In each foot of a reception robot, a plate joins the leg's column to four posts and serves as a deck.

Datum: robot's mid-plane, floor; left foot, x outward, y rearward. The right foot is its mirror image.

- Underside at z 112, on posts with M6 threads at (55, -95), (100, 70), (160, -95), (160, 68).
- Column flange: 64 mm square, four M6 threads on a 50 mm square about (79, -3), screwed from below.
- Wheel spring below: a seat for an M6 screw at (100, -62); 68 N upward.
- Battery strap: M4 at (137, ±80). Shoe: M4 at (76, -115), (138, -115), (107, 84).
- Circuit board pillars, M3: (65 and 111, -98 and -42).
- The wheel below rises to z 108. The rear end of its gear motor, at x 50 to 86 and y 34 to 92, rises to z 110.
- A 100 N push at z 756, fore or aft, shared by two feet.
- Indoors, no rust. 800 a year.

The push is the main load. Each column brings 50 N x 640 mm = 32 N m into the plate. The post rows are about 165 mm apart, so each row answers with 194 N. At the flange's front edge, 60 mm from the posts, that bends the 118 mm wide plate with 11.6 N m. In 4 mm steel this averages 37 MPa across the width, far below the yield of 235.

Four millimetres also hold enough thread for the M3, M4 and M6 screws, so no nuts are needed where nobody can reach them. Posts and flange have threads of their own and get 6.6 mm clearance holes.

I laser-cut the plate from mild steel, tap it and zinc-plate it. It stays flat, and every hole goes right through, so the right foot uses the same plate turned over. A tongue in front reaches the shoe's two front screws, and the inner rear corner is cut away over the gear motor.

CAD program (CadQuery, mm):

```python
"""Ankle plate of the left foot. Its underside is z = 0 here, 112 mm above the floor; x and y are the robot's."""

import cadquery as cq

FOOT_X = 107  # middle of each shoe
ANKLE_T = 4
AXLE_Y = -20
SWING_X = 86
SWING_T = 28
SPRING_Y = -42
RAIL_X = 160
POSTS = [(55, -95), (100, 70), (RAIL_X, -95), (RAIL_X, 68)]
SHOE_SCREWS = [(-31, -115), (31, -115), (0, 84)]
ANKLE_PLATE, ANKLE_TOE = (48, 166, -104, 92), (40, -123)  # and its tongue, about the shoe's middle
PACK_X = 137
STRAP_SCREW_Y = 80
DRIVER_AT = (88, -64)
DRIVER_HOLES = [(x, y) for x in (-23, 23) for y in (-34, 22)]
COLUMN_X = 79
COLUMN_Y = -3
FLANGE_PITCH = 50
CLEAR = {2.5: 2.9, 2.9: 3.2, 3: 3.4, 3.5: 3.9, 4: 4.5, 5: 5.5, 6: 6.6}  # clearance holes


def rounded_plate(corners, thick):
    """A plate on z = 0 through corners (x, y, radius)."""
    plate = cq.Workplane("XY").polyline([c[:2] for c in corners]).close().extrude(thick)
    for x, y, r in corners:
        if r:
            plate = plate.edges(cq.selectors.NearestToPointSelector((x, y, thick / 2))).fillet(r)
    return plate


def at_foot(spots):
    return [(FOOT_X + x, y) for x, y in spots]


def plate_holes(plate, through, tapped, thick):
    for sizes, drill in ((through, CLEAR), (tapped, {})):
        for size, spots in sizes.items():
            plate = plate.cut(cq.Workplane("XY").pushPoints(spots).circle(drill.get(size, size) / 2).extrude(thick))
    return plate


def flange_holes(x=COLUMN_X, y=COLUMN_Y):
    return [(x + u * FLANGE_PITCH / 2, y + v * FLANGE_PITCH / 2) for u in (-1, 1) for v in (-1, 1)]


def ankle_plate_holes():
    driver = [(DRIVER_AT[0] + x, DRIVER_AT[1] + y) for x, y in DRIVER_HOLES]
    return {6: POSTS + flange_holes()}, {6: [(SWING_X + SWING_T / 2, AXLE_Y + SPRING_Y)], 4: [(PACK_X, way * STRAP_SCREW_Y) for way in (1, -1)] + at_foot(SHOE_SCREWS), 3: driver}


(x0, x1, y0, y1), (half, toe) = ANKLE_PLATE, ANKLE_TOE
tongue = [(FOOT_X - half, y0, 3), (FOOT_X - half, toe, 8), (FOOT_X + half, toe, 8), (FOOT_X + half, y0, 3)]
plate = rounded_plate([(x0, y0, 8), *tongue, (x1, y0, 8), (x1, y1, 18), (POSTS[1][0] - 10, y1, 8), (POSTS[1][0] - 10, 34, 5), (x0, 34, 8)], ANKLE_T)

result = plate_holes(plate, *ankle_plate_holes(), ANKLE_T)
```
